- Cushions the last contact between an air slide's carriage and its adjustable stop, and stays squeezed while the air holds the carriage there.
- It is bonded to the stop's flat steel tip, 8.4 mm across, with a central blind hole 4 mm in diameter and 3.5 mm deep. Datum: that flat.
- The carriage's flat end must meet it 1 mm from the datum. A hydraulic absorber beside it bottoms 0.9 mm later.
- Steady load: 141 N; most of the speed is already gone at contact.
- −10 to 60 °C, with dust and traces of grease.
- 6,000 pieces a year.

Quiet contact under a lasting load calls for a tough elastomer, so the pad is compression moulded in urethane, with the mould parting under the head.

The head is 1 mm thick, which puts the contact where the stroke needs it, and 7 mm across. On the steel tip that leaves 0.7 mm all round for the rubber to bulge without hanging over the edge. Inside its 0.3 mm chamfer the face has about 30 mm², so 141 N presses with 4.6 MPa.

A stem 4.2 mm across and 3 mm long grips the 4 mm hole by 0.1 mm a side and holds the pad central while the adhesive sets. Being 0.5 mm shorter than the hole, it lets the head sit flat. A 1.5 mm hole right through lets trapped air and surplus adhesive out.

CAD program (CadQuery, mm):

```python
"""Stop pad."""

import cadquery as cq

edge = 0.3
pad_d, pad_t, pad_hole = 7, 1, 1.5
stem_d = 4
stem_l = 3
stem_grip = 0.2

result = (
    cq.Workplane("XY", origin=(0, 0, -pad_t))
    .circle(pad_d / 2)
    .extrude(pad_t)
    .union(cq.Workplane("XY").circle((stem_d + stem_grip) / 2).extrude(stem_l))
    .faces("<Z or >Z")
    .edges()
    .chamfer(edge)
    .cut(
        cq.Workplane("XY", origin=(0, 0, -pad_t))
        .circle(pad_hole / 2)
        .extrude(pad_t + stem_l)
    )
)
```
